A palletizing robot has a stop block that catches its swing if the drive trips. The block sits on a bearing ring and is held down by two M10 screws, which must not carry shear. Design the piece that carries it at each screw.

Ring and block each have a counterbore round the screw, 18 mm in diameter and 11 mm deep, and the two face each other across the joint. The screw holes are 11 mm. When the stop is hit, the worse loaded place sees 38 kN across the joint, once; the block is then replaced. The block must sit flat on the ring and lift off by hand. It lives in a dusty hall, under cover of the turning parts. We need 400 a year.

The screw has to pass through whatever carries the shear, so the piece is a sleeve. An outside of 17.85 mm slides into both counterbores by hand. An 11 mm bore leaves the screw 0.5 mm all round, more than the sleeve can shift, so the sleeve takes the load first.

The section is π/4 × (17.85² − 11²) = 155 mm², and 38 kN puts 245 MPa of shear on it. Mild steel would yield at about 135 MPa. Quenched and tempered 42CrMo4 yields in shear above 400 MPa, so I turn the sleeve from that bar and blacken it.

The counterbores are 22 mm deep together. At 21 mm long the sleeve cannot hold the block off the ring. Small chamfers lead it in at both ends.

CAD program (CadQuery, mm):

```python
"""Shear sleeve."""

import cadquery as cq

METRIC = {10: (1.5, 11, 16, 8, 18)}
sink = 11

outside = METRIC[10][4] - 0.15
inside = METRIC[10][1]
length = 21
start = -sink
lead_in = 0.8

result = (
    cq.Workplane("XY")
    .workplane(offset=start)
    .circle(outside / 2)
    .circle(inside / 2)
    .extrude(length)
    # a lead-in chamfer on each outer corner
    .faces("|Z")
    .edges()
    .chamfer(lead_in)
)
```
